We need a gear that speeds up the last stage of a toy's clockwork by 4.5 to 1. Datum: the axis of the shaft that carries it, with x along that axis.

The shaft has a seat turned to 3.04 mm and then knurled, and a shoulder at x 3 for the gear to rest against. It turns at 1.25 rev/s and can see 40 N mm when the key is abused.

The driven pinion is steel, with 10 teeth of module 0.4, a 20° pressure angle and a profile shift of +0.3. Its axis is 11 mm away, and its teeth run from x 2.5 to 4.5.

A swinging part passes at x 4.4. A 2.5 mm pillar stands 11.4 mm from the axis, the swinging part's 3 mm staff 11.6 mm, and a 4 mm tube 12 mm from it. Oil is scarce after the first drop. 2,000 a year.

The ratio gives 45 teeth. With a shift of −0.3, opposite to the pinion's, the centre distance stays at 0.4 × 55 / 2 = 11 mm. The gear is then 18.56 mm across its tips and clears the tube by 0.7 mm, and the pillar and the staff by over 0.8 mm.

It is brass C260, which runs well on a steel pinion with little oil. The teeth carry at most 40 / 9 = 4.4 N, so 0.8 mm of thickness is ample. It lies at x 3 to 3.8, within the pinion's length and 0.6 mm from the swinging part.

The bore is reamed to 3 mm and the teeth are hobbed on that bore, so they run true to the shaft. A press fit over the knurl carries the torque without a hub. The bore's leading edge is countersunk to 3.2 mm, so that it starts straight.

The model, in build123d:

```python
"""Second wheel. Its axis is z, which is the brief's x; its face at z 0 rests against the shoulder at x 3."""

from math import acos, cos, degrees, pi, radians, tan
from build123d import *

CHAMFER = 0.1
MODULE, PRESSURE_ANGLE, BACKLASH, WHEEL_T = 0.4, 20, 0.04, 0.8
SECOND_WHEEL = (45, -0.3, 0)
WHEEL_SEAT = 3
Z = Vector(0, 0, 1)
SIDES = (1, -1)
UP = (Align.CENTER, Align.CENTER, Align.MIN)


def polar(r, angle):
    return Vector(r, 0).rotate(Axis.Z, angle)


def turned(steps, start):
    """A shaft along z from start, through cylinders (diameter, to) and cones (diameter, diameter, to)."""
    with BuildPart(mode=Mode.PRIVATE) as shaft:
        for *d, to in steps:
            with Locations((0, 0, start)):
                Cone(d[0] / 2, d[1] / 2, to - start, align=UP) if d[1:] else Cylinder(d[0] / 2, to - start, align=UP)
            start = to
    return shaft.part


def press_bore(d, low, high):
    """A bore that goes onto its seat with its low end first, which is countersunk."""
    return turned([(d + 2 * CHAMFER, d, low + CHAMFER), (d, high)], low)


def tip_d(gear):
    teeth, shift, topping = gear
    return MODULE * (teeth + 2 + 2 * shift) - 2 * topping


def gear_outline(gear):
    """Involute teeth, the first on +x."""
    teeth, shift, topping = gear
    pitch_r, alpha = MODULE * teeth / 2, radians(PRESSURE_ANGLE)
    base_r, tip_r = pitch_r * cos(alpha), tip_d(gear) / 2
    root_r = tip_r + topping - 2.25 * MODULE
    thick = MODULE * (pi / 2 + 2 * shift * tan(alpha)) - BACKLASH

    def half(r):
        roll = acos(min(base_r / r, 1))
        return degrees(thick / 2 / pitch_r + tan(alpha) - alpha - tan(roll) + roll)

    low = max(base_r, root_r)
    radii = (low, (low + tip_r) / 2, tip_r)
    with BuildSketch(mode=Mode.PRIVATE) as outline:
        with BuildLine():
            for k in range(teeth):
                at, step = k * 360 / teeth, 360 / teeth
                for side in SIDES:
                    ThreePointArc(*(polar(r, at + side * half(r)) for r in radii))
                    if low > root_r:
                        Line(polar(root_r, at + side * half(low)), polar(low, at + side * half(low)))
                ThreePointArc(*(polar(tip_r, at + side * half(tip_r)) for side in (-1, 0, 1)))
                ThreePointArc(*(polar(root_r, at + a) for a in (half(low), step / 2, step - half(low))))
        make_face()
    return outline.sketch


with BuildPart() as wheel:
    extrude(gear_outline(SECOND_WHEEL), WHEEL_T, dir=Z)
    add(press_bore(WHEEL_SEAT, 0, WHEEL_T), mode=Mode.SUBTRACT)

result = wheel.part
```
